- Fixes an oil-filled pressure capsule to a steel frame and leads the oil into it.
- Datum: the frame's front face, z forward. The frame is 1.2 mm thick, with a 5.2 mm slot open at one side. The stud comes in sideways, with tube and capsule attached, and must not turn while it is tightened.
- Capsule: its rear wall is 0.1 mm stainless spring foil with a Ø1.3 hole, to be joined leak-tight at z 3. The foil is flat to radius 2.3; outside that it must flex freely, with waves 0.3 mm deep. Its skirt, Ø19, hangs back to about z 1.4.
- Tube: copper, Ø1.2, joined leak-tight; it starts to bend at z −8.
- Loads: 5 N of thrust toward the frame; oil at up to 4 bar.
- 50,000 per year.

It has to weld to stainless foil and braze to copper, so it is stainless steel 304. Cold heading forms collar and square, the thread is rolled, and the bore is drilled.

The front neck is Ø4.5, so it touches only the flat middle of the foil. It ends 3 mm ahead of the frame, which keeps the skirt clear. A Ø8 collar, 1.5 mm thick, bridges the 5.2 mm slot and takes the thrust.

Behind it a 5 mm square, 1 mm long, lies in the slot and stops the stud turning. It is shorter than the frame is thick, so washer and nut clamp the frame and not the square.

An M5 thread ends at z −7, before the tube bends. The Ø1.3 bore runs right through, with 0.05 mm round the tube for the braze.

The part in CadQuery (millimetres):

```python
"""Stud."""

import cadquery as cq

TUBE_HOLE = 1.3
NECK_H = 3
NIPPLE_L = 7
SQUARE_W = 5
SQUARE_H = 1

STUD_HEAD, STUD_THREAD_Z = [(2.25, NECK_H), (2.25, 1.8), (4, 1.5), (4, 0)], -SQUARE_H - 0.8

square = (
    cq.Workplane("XY")
    .rect(SQUARE_W, SQUARE_W)
    .extrude(-SQUARE_H)
    .edges("|Z")
    .fillet(0.6)
)

stud = (
    cq.Workplane("XZ")
    .polyline([
        (0, NECK_H),
        *STUD_HEAD,
        (2.25, 0),
        (2.25, STUD_THREAD_Z),
        (2.5, STUD_THREAD_Z),
        (2.5, 0.4 - NIPPLE_L),
        (2.1, -NIPPLE_L),
        (0, -NIPPLE_L),
    ])
    .close()
    .revolve(360, (0, 0, 0), (0, 1, 0))
    .union(square)
    .faces(">Z")
    .workplane(origin=(0, 0, 0))
    .hole(TUBE_HOLE)
)

result = stud
```
